- Two of these hold a 0.9 kg battery down in a robotic mower.
- Datum: the faces of two bosses at x ±52 mm, z 0, each with a pilot for a 4.2 mm thread-forming screw.
- The pack is 80 mm wide and its top is at z 46. A foam pad on it, 70 × 15 × 3 mm, should be squeezed to 2 mm.
- A motor lies 11 mm to one side of the strap's centre line. Cables cross at z 57.
- Load: a tip-over at 10 g, which is 88 N upward on the two straps. The pack's middle lies 38 mm from one and 60 mm from the other, so the nearer one takes 54 N.
- Dry, inside a closed housing.
- 60,000 a year.

The pad sets the height: with the pack's top at 46 mm and 2 mm of squeezed foam, the underside of the arch lies at 48 mm. The strap is a 3 mm thick arch moulded in PP-GF30. It is 18 mm wide at the feet, which leaves 2 mm to the motor, and 1° of draft narrows it to about 16 mm at the top.

With 54 N spread over the 70 mm pad in the middle of the 81 mm span, the flat top alone would see 54 × (81 / 4 − 70 / 8) / 24 = 26 MPa, well within the material. A rib 2.2 mm wide and 4 mm high runs along the top and stiffens it further. It ends at 55 mm, under the cables.

The legs lean out by 2 mm from top to foot, so the strap drops over the pack and the mould's core draws out. Each foot has one 4.5 mm hole.

The part in build123d (millimetres):

```python
"""Battery strap. The boss faces, z 0 in the brief, lie at z 116 here."""

import math
from build123d import *

SUB = Mode.SUBTRACT
FRONT_VIEW = Plane.XZ  # u is x, v is z, extruded toward -y
CLEAR = 4.5
SPLIT_Z = 182
BATTERY = (80, 130, 56)
BATTERY_Z = 106
STRAP_X = 52
STRAP_FOOT_Z = 116
PAD_SQUEEZED = 2


def rect(width, length, radius=None, x=0, y=0):
    return [(x + u * width / 2, y + v * length / 2, *([radius] if radius else [])) for u, v in ((-1, -1), (1, -1), (1, 1), (-1, 1))]


def paired(half):
    """The corners or places of the half at +x, followed by their mirror images at -x."""
    return [*half, *((-p[0], *p[1:]) for p in reversed(half))]


def grown(corners, by):
    """An outline moved outward."""
    points = [Vector(c[0], c[1]) for c in corners]
    turn = math.copysign(1, sum(a.cross(b).Z for a, b in zip(points, points[1:] + points[:1])))
    moved = []
    for k, corner in enumerate(corners):
        a, b = (points[k] - points[k - 1]).normalized(), (points[(k + 1) % len(points)] - points[k]).normalized()
        p = points[k] + Vector(a.Y + b.Y, -a.X - b.X) * (turn * by / (1 + a.dot(b)))
        moved.append((p.X, p.Y, *(max(r + by * math.copysign(1, turn * a.cross(b).Z), 0.3) for r in corner[2:])))
    return moved


def outline(corners):
    """A closed wire of lines and tangent arcs."""
    points, bends = [Vector(c[0], c[1]) for c in corners], []
    for k, (p, corner) in enumerate(zip(points, corners)):
        a, b = points[k - 1] - p, points[(k + 1) % len(points)] - p
        half = math.radians(a.get_angle(b)) / 2
        if len(corner) < 3:
            bends.append([p])
            continue
        reach = min(corner[2] / math.tan(half), 0.48 * a.length, 0.48 * b.length)
        a, b, radius = a.normalized(), b.normalized(), reach * math.tan(half)
        bends.append([p + a * reach, p + (a + b).normalized() * (radius / math.sin(half) - radius), p + b * reach])
    return Wire([edge for k, bend in enumerate(bends) for edge in (Edge.make_line(bends[k - 1][-1], bend[0]), *([Edge.make_three_point_arc(*bend)] if bend[1:] else []))])


class Prism(BasePartObject):
    """An outline extruded from z0 to z1, narrowing on the way by the draft angle."""

    def __init__(self, corners, z0, z1, draft=0, on=Plane.XY, mode=Mode.ADD):
        foot = on.offset(z0) * outline(corners)
        if draft:
            solid = Solid.make_loft([foot, on.offset(z1) * outline(grown(corners, -abs(z1 - z0) * math.tan(math.radians(draft))))], ruled=True)
        else:
            solid = Solid.extrude(Face(foot), on.z_dir * (z1 - z0))
        super().__init__(solid, mode=mode)


class Peg(BasePartObject):
    """A round of diameter d at z0 that runs to z1, narrowing on the way by the draft angle."""

    def __init__(self, d, z0, z1, draft=0, on=Plane.XY, mode=Mode.ADD):
        foot, height = Plane(on.offset(z0).origin, on.x_dir, on.z_dir * math.copysign(1, z1 - z0)), abs(z1 - z0)
        solid = Solid.make_cone(d / 2, d / 2 - height * math.tan(math.radians(draft)), height, foot) if draft else Solid.make_cylinder(d / 2, height, foot)
        super().__init__(solid, mode=mode)


STRAP_Z = BATTERY_Z + BATTERY[2] + PAD_SQUEEZED


def strap_section(depth):
    top, x = STRAP_Z + depth, BATTERY[0] / 2 + 0.5 + depth
    return paired([(x, top, 0.5 + depth), (x + 2, STRAP_FOOT_Z + depth, 3.5 - depth), (STRAP_X + 6, STRAP_FOOT_Z + depth), (STRAP_X + 6, STRAP_FOOT_Z - 1)])


with BuildPart() as strap:
    Prism(rect(2 * STRAP_X + 11, 18), STRAP_FOOT_Z, SPLIT_Z, 1)
    Prism(strap_section(3), -10, 10, on=FRONT_VIEW, mode=Mode.INTERSECT)
    Prism(strap_section(0), -10, 10, on=FRONT_VIEW, mode=SUB)
    Prism(rect(BATTERY[0], 2.2), STRAP_Z + 2, STRAP_Z + 7, 1)
    with Locations(*paired([(STRAP_X, 0)])):
        Peg(CLEAR, STRAP_FOOT_Z, STRAP_FOOT_Z + 3, mode=SUB)

result = strap.part
```
